Your part is a compound gear in a servo, between a small plastic pinion and the output wheel. It turns freely on a fixed hardened pin, 1.5 m6, and passes 0.40 N m at stall. Heights are from its lower end.
- Drives: output wheel, glass-filled nylon, 22 teeth, module 0.7, 25 degrees, shifted -0.1, teeth thickened by 0.28 module, tip 16.6. Height 0 to 5.4, centre distance 11.2, backlash 0.07. Tooth load 113 N.
- Driven by: glass-filled polyester pinion, 8 teeth, module 0.45, 20 degrees, shifted +0.65, thickened by 0.17 module, tip 5. Height 5.4 to 8.85, centre distance 9, on the opposite side, ratio 4 : 1, backlash 0.045. Tooth load 55 N.
- The driving gear's body has radius 4.4 up to height 3.35. The output shaft has radius 3.6 above its wheel.
- The pin's upper socket, 4.4 across, comes down to height 7, with gussets widening to radius 4.8 at 9.15.

It drops in last, into both meshes at once. Quantity: 100,000 a year.

With 113 N on one mesh and 55 N on the other, this gear has the hardest work in the train. With the load at the tooth tips, I estimate 100 MPa at its pinion's roots and 170 MPa at its wheel's thinner ones, or 140 and 215 MPa with their notch, so it is steel 42CrMo4. At 100,000 a year, moulding from metal powder forms both sets of teeth at once. The bore is then broached to 1.55 mm for a running fit, and the gear is hardened.

The lower pinion has 10 teeth and is 5.65 mm tall, enough to cover the output wheel's full face. Steel can spare width, so its teeth are only 0.93 mm thick at the pitch circle and leave the room to the plastic ones. Its tip radius of 4.14 mm clears the neighbour's body by 0.46 mm.

The upper wheel has 32 teeth and is 3.2 mm wide. Its tip passes the output shaft by about 0.25 mm. A recess 10.6 mm wide and 2 mm deep lets the pin's socket come down inside it. Chamfers of 0.2 mm on the lower tooth ends guide it into both meshes.

CAD program (build123d, mm):

```python
"""Third gear."""

import math
from collections import namedtuple
from build123d import *

LEAD_IN = 0.3
ROOM_R = 0.5
Stage = namedtuple("Stage", "module pinion wheel angle shift bias backlash tip_d form_d")
STAGE_3 = Stage(0.45, 8, 32, 20, 0.65, 0.17, 0.045, (5, 14.72), (3.4, 13.52))
STAGE_4 = Stage(0.7, 10, 22, 25, 0.1, -0.28, 0.07, (8.28, 16.6), (6.35, 14.18))
TOOTH_LEAD_IN = 0.2  # on the ends of the teeth that slide into mesh


def pinion_tip_r(stage):
    return stage.tip_d[0] / 2


def wheel_tip_r(stage):
    return stage.tip_d[1] / 2


THIRD_BORE = 1.55
THIRD_FACE = 3.2
OUTPUT_FACE = 5.4
GEAR_GAP = 0.25
THIRD_PINION_FACE = OUTPUT_FACE + GEAR_GAP
THIRD_RECESS_D, THIRD_RECESS = 10.6, 2
RECESS_DRAFT = 10


def tan(degrees):
    return math.tan(math.radians(degrees))


def polar(r, degrees):
    return r * math.cos(math.radians(degrees)), r * math.sin(math.radians(degrees))


def level(z):
    return Plane.XY.offset(z)


def from_below(x, y, z):
    """A place that faces downward."""
    return Location((x, y, z), (180, 0, 0))


def circles_at(part, z):
    """The part's whole circular edges at that height."""
    return part.edges().filter_by(GeomType.CIRCLE).filter_by(lambda e: e.is_closed and abs(e.center().Z - z) < 0.001)


def gear_outline(stage, teeth, sense, tip_d, form_d, first_tooth, z):
    """Involute teeth with one round, tangent to both flanks, in each root; sense is 1 for the pinion and -1 for the wheel.
    One tooth points along the angle first_tooth."""
    pitch_r, tip_r, form_r, step = stage.module * teeth / 2, tip_d / 2, form_d / 2, 360 / teeth
    base_r = pitch_r * math.cos(math.radians(stage.angle))
    thickness = stage.module * (math.pi / 2 + sense * (2 * stage.shift * tan(stage.angle) + stage.bias)) - stage.backlash / 2

    def pressure(r):
        return math.acos(min(base_r / r, 1))

    def involute(r):
        return math.tan(pressure(r)) - pressure(r)

    def half_angle(r):
        return math.degrees(thickness / (2 * pitch_r) + involute(pitch_r) - involute(r))

    half_gap = math.radians(step / 2 - half_angle(form_r))
    root_r = form_r * (math.cos(pressure(form_r)) - math.sin(half_gap)) / math.cos(pressure(form_r) + half_gap)
    flank = [form_r + (tip_r - form_r) * (k / 5) ** 1.5 for k in range(6)]
    with BuildLine() as tooth:
        Spline(*[polar(r, -half_angle(r)) for r in flank])
        ThreePointArc(polar(tip_r, -half_angle(tip_r)), (tip_r, 0), polar(tip_r, half_angle(tip_r)))
        Spline(*[polar(r, half_angle(r)) for r in reversed(flank)])
        ThreePointArc(polar(form_r, half_angle(form_r)), polar(root_r, step / 2), polar(form_r, step - half_angle(form_r)))
    with BuildSketch(level(z)) as outline:
        make_face([edge.rotate(Axis.Z, first_tooth + k * step) for k in range(teeth) for edge in tooth.edges()])
    return outline.sketch


def pinion_outline(stage, toward, z):
    """A stage's pinion, with a tooth toward its wheel."""
    return gear_outline(stage, stage.pinion, 1, stage.tip_d[0], stage.form_d[0], toward, z)


def wheel_outline(stage, toward, z):
    """A stage's wheel, with a gap toward its pinion."""
    return gear_outline(stage, stage.wheel, -1, stage.tip_d[1], stage.form_d[1], toward + 180 / stage.wheel, z)


def tooth_chamfer(tip_r, size, z, way):
    """The ring that a chamfer takes off the tips of teeth that end at z; way is 1 at an upper end and -1 at a lower one."""
    with BuildPart() as ring:
        with BuildSketch(Plane.XZ):
            corners = [(tip_r - size, z), (tip_r + size, z - 2 * way * size), (tip_r + size, z)]
            Polygon(*corners[::way], align=None)
        revolve(axis=Axis.Z)
    return ring.part


with BuildPart() as gear:
    extrude(pinion_outline(STAGE_4, 0, 0), amount=THIRD_PINION_FACE)
    extrude(wheel_outline(STAGE_3, 180, THIRD_PINION_FACE), amount=THIRD_FACE)
    for tip_r, z in (pinion_tip_r(STAGE_4), 0), (wheel_tip_r(STAGE_3), THIRD_PINION_FACE):
        add(tooth_chamfer(tip_r, TOOTH_LEAD_IN, z, -1), mode=Mode.SUBTRACT)
    with BuildSketch(level(THIRD_PINION_FACE + THIRD_FACE)):
        Circle(THIRD_RECESS_D / 2)
    extrude(amount=-THIRD_RECESS, taper=RECESS_DRAFT, mode=Mode.SUBTRACT)
    fillet(circles_at(gear, THIRD_PINION_FACE + THIRD_FACE - THIRD_RECESS), ROOM_R)
    with Locations(from_below(0, 0, 0)):
        CounterSinkHole(THIRD_BORE / 2, THIRD_BORE / 2 + LEAD_IN, THIRD_PINION_FACE + THIRD_FACE, 90)

result = gear.part
```
